Two jobs meet at the root of a robot's forked forearm. Each of its two sloping faces has a window through which fitters reach screws, and the wrist's nose would strike that face in an overrun. This part closes the window and softens the blow.

- Face: 65 mm wide between the fork's cheeks, about 40 mm long from its front edge.
- Window: 48 mm wide, from 3 to 23 mm behind the front edge.
- Threads: two M3, 17 mm behind the edge, 27.5 mm either side of the middle.
- Nose: a cylinder 62 across, lying nearly flat on the face, 48 to 75 mm from its pivot. It must touch when it is 3 mm off the metal.
- Energy: 7 kg at 149 mm and 300°/s, about 2 J.
- Grease and oil mist; 2,000 a year.

The contact distance fixes the thickness at 3 mm, so a plain sheet does both jobs. NBR stands grease and oil, and the laser cuts it with its holes in one go.

The pad is 63 × 32 mm. That leaves 1 mm to each cheek and laps the window by 7.5 mm at the sides, 2 mm in front and 10 mm behind.

The screws stand outside the window, and outside the blow as well: 27.5 mm from the middle, the round nose has already curved 16.7 mm away, so it never meets their heads. The holes are 3.2 mm.

Three millimetres is thin for 2 J, and the nose lands partly over the window, so only the strip behind the window has metal under the blow. If the rubber gives 1 mm, the mean force is 2 kN, which needs a test.

The part in CadQuery (millimetres):

```python
"""Wrist buffer."""

import cadquery as cq

BUFFER = (-33, -1, -31.5, 31.5)
BUFFER_THICKNESS = 3
BUFFER_TAPS = [(-17, -27.5), (-17, 27.5)]
TAP_D = 3

u0, u1, v0, v1 = BUFFER

result = (
    cq.Workplane("XY")
    .center((u0 + u1) / 2, (v0 + v1) / 2)
    .rect(u1 - u0, v1 - v0)
    .extrude(BUFFER_THICKNESS)
    .edges("|Z")
    .fillet(2)
    .cut(
        cq.Workplane("XY")
        .pushPoints(BUFFER_TAPS)
        .circle((TAP_D + 0.2) / 2)
        .extrude(BUFFER_THICKNESS)
    )
)
```
